The wrist body of a weeding robot pitches on the forearm and carries the tool's roll drive and a camera.

Datum: the pitch axis x, with the tool pointing down.

- A pitch servo sits between horn faces at x = ±25 and swings ±110° inside the body. On each horn a metal hub, 31 mm across, ends in a 50 x 3 mm flange whose outer face is at x = ±40, with four M3 screws on a 41 mm circle. Only one horn drives.
- The roll servo's back is 44 mm down; it is 34 mm tall and spans x = −11 to 35 and 28 mm in depth. M3 threads in its back: x = −6 and 18, ±9 mm in depth. Its 4 mm lead enters the end at x = 35, 56 mm down and in mid-depth.
- An 80 x 60 mm lid closes the body 104 mm down, with screws at (±34, ±24).
- A 90 x 25 x 25 mm camera: middle of its back 58 mm forward and 64 mm down, tilted 15° toward the tool; two M3 threads 45 mm apart. Its plug, 9 mm across, enters the middle of its +x end.
- Loads: 10 N m peak pitch torque, 25 N pull.
- Rain, sun. 20 a year.

A fork, a servo chamber and a tilted camera hood meet here at odd angles. As one sintered PA12 part they need no joints and no tooling, which suits twenty a year.

The fork's arms are 14.5 mm thick and clear the horns by 0.5 mm a side. Nylon would creep under screws on a small horn, so the metal hubs take the torque out to the 41 mm circle. There 10 N m gives 10 / (4 × 0.0205) = 122 N a screw, into pressed-in brass inserts.

Below the fork an 8 mm roof carries the roll servo on four countersunk screws, flush so that the pitch servo swings past. The chamber has 3 mm walls and four corner pillars for the lid's screws.

The hood is 98 mm wide, with a 4 mm roof that the camera hangs from. It is open below for the view, and its front and cheeks keep off rain and low sun. Two side holes let the servo's and camera's leads in.

The part in CadQuery (millimetres):

```python
"""Wrist housing."""

import cadquery as cq

PITCH_HORN = (26, 25)
ROLL_SERVO_HOLES = [(x, y) for x in (-6, 18) for y in (-9, 9)]
WRIST_W, WRIST_D, WRIST_TOP, WRIST_END, WRIST_WALL, WRIST_ROOF = 80, 60, -36, -104, 3, 8
HOOD_W, HOOD_ROOF, HOOD_CHEEK, CAMERA, CAMERA_HOLES = 98, 4, 35, (90, 25, 25), 45
CAMERA_AT, CAMERA_TILT = (-58, -64), 15  # the middle of its back; it looks past the tool's body at its tip
HUB_BODY = 31
HUB_FLANGE = (50, 3)
HUB_PCD = 41
FORK_PLAY = 0.5
LID_SCREWS = [(x, y) for x in (-34, 34) for y in (-24, 24)]
ROLL_PLUG = (0, -56)
WRIST_GROMMET = (8, 11, 9, 4)
CLEARANCE = {3: 3.4, 4: 4.5, 5: 5.5, 6: 6.6, 8: 9}
SINK = 2.24  # countersunk head over its thread, ISO 10642

CAMERA_SCREWS = [(-CAMERA_HOLES / 2, 0), (CAMERA_HOLES / 2, 0)]
HUB_SEAT = WRIST_W / 2 - HUB_FLANGE[1]

half, inner, lip = WRIST_D / 2, PITCH_HORN[1] + FORK_PLAY, -CAMERA[1] / 2 - 1
front, back = lip - WRIST_WALL, 32

# the camera's visor, open below, and its pointed cheeks
visor = (
    cq.Workplane("YZ")
    .polyline([(back, 0), (back, HOOD_ROOF), (front, HOOD_ROOF), (front, -CAMERA[2]), (lip, -CAMERA[2]), (lip, 0)])
    .close()
    .extrude(HOOD_W / 2, both=True)
    .edges(cq.selectors.NearestToPointSelector((0, front, HOOD_ROOF)))
    .fillet(3)
)
cheek = (
    cq.Workplane("YZ", origin=(HOOD_W / 2 - WRIST_WALL, 0, 0))
    .polyline([(back, 0), (front, 0), (front, -CAMERA[2]), (lip + 3, -HOOD_CHEEK), (back - 6, -CAMERA[2] + 4)])
    .close()
    .extrude(WRIST_WALL)
    .edges(cq.selectors.NearestToPointSelector(((HOOD_W - WRIST_WALL) / 2, lip + 3, -HOOD_CHEEK)))
    .fillet(1)
)
hood = (
    visor.union(cheek)
    .union(cheek.mirror("YZ"))
    .copyWorkplane(cq.Workplane("XY", origin=(0, 0, HOOD_ROOF)))
    .pushPoints(CAMERA_SCREWS)
    .hole(CLEARANCE[3], HOOD_ROOF)
    # the camera's coaxial plug, 9 across, goes in through it
    .copyWorkplane(cq.Workplane("YZ", origin=(HOOD_W / 2, 0, 0)))
    .pushPoints([(0, -CAMERA[2] / 2)])
    .hole(10, WRIST_WALL)
    .rotate((0, 0, 0), (1, 0, 0), CAMERA_TILT)
    .translate((0, *CAMERA_AT))
)

# room for the roll servo
servo_room = (
    cq.Workplane("XY", origin=(0, 0, WRIST_END))
    .rect(WRIST_W - 2 * WRIST_WALL, WRIST_D - 2 * WRIST_WALL)
    .extrude(WRIST_TOP - WRIST_ROOF - WRIST_END)
    .cut(
        cq.Workplane("XY", origin=(0, 0, WRIST_END))
        .pushPoints(LID_SCREWS)
        .rect(9, 9)
        .extrude(WRIST_TOP - WRIST_ROOF - WRIST_END)
    )
)

hub = (
    cq.Workplane("YZ")
    .circle((HUB_BODY + 0.4) / 2)
    .extrude(WRIST_W / 2)
    .union(cq.Workplane("YZ", origin=(HUB_SEAT, 0, 0)).circle((HUB_FLANGE[0] + 0.5) / 2).extrude(HUB_FLANGE[1]))
    .union(
        cq.Workplane("YZ", origin=(HUB_SEAT, 0, 0))
        .polarArray(HUB_PCD / 2, 0, 360, 4)
        .circle(4 / 2)
        .extrude(-6.5)
    )
)

wrist = (
    cq.Workplane("YZ")
    .moveTo(-half, WRIST_END)
    .lineTo(-half, 0)
    .threePointArc((0, half), (half, 0))
    .lineTo(half, WRIST_END)
    .close()
    .extrude(WRIST_W / 2, both=True)
    .faces("<X or >X")
    .edges("not <Z")
    .fillet(4)
)
# fork over the servo
wrist = wrist.cut(
    cq.Workplane("XY", origin=(0, 0, WRIST_TOP)).box(
        2 * inner, WRIST_D, WRIST_D - WRIST_TOP, centered=(True, True, False)
    )
)
wrist = wrist.edges("%CIRCLE").filter(lambda e: abs(abs(e.Center().x) - inner) < 0.01).chamfer(1)
wrist = wrist.union(hood).cut(servo_room).cut(hub).cut(hub.mirror("YZ"))
wrist = (
    wrist.copyWorkplane(cq.Workplane("XY", origin=(0, 0, WRIST_TOP)))
    .pushPoints(ROLL_SERVO_HOLES)
    .cskHole(CLEARANCE[3], SINK * 3, 90, WRIST_ROOF)
    .copyWorkplane(cq.Workplane("YZ", origin=(WRIST_W / 2, 0, 0)))
    .pushPoints([ROLL_PLUG])
    .hole(WRIST_GROMMET[0], WRIST_WALL)
    .copyWorkplane(cq.Workplane("XY", origin=(0, 0, WRIST_END)))
    .pushPoints(LID_SCREWS)
    .circle(2.3 / 2)
    .cutBlind(12)
)

result = wrist
```
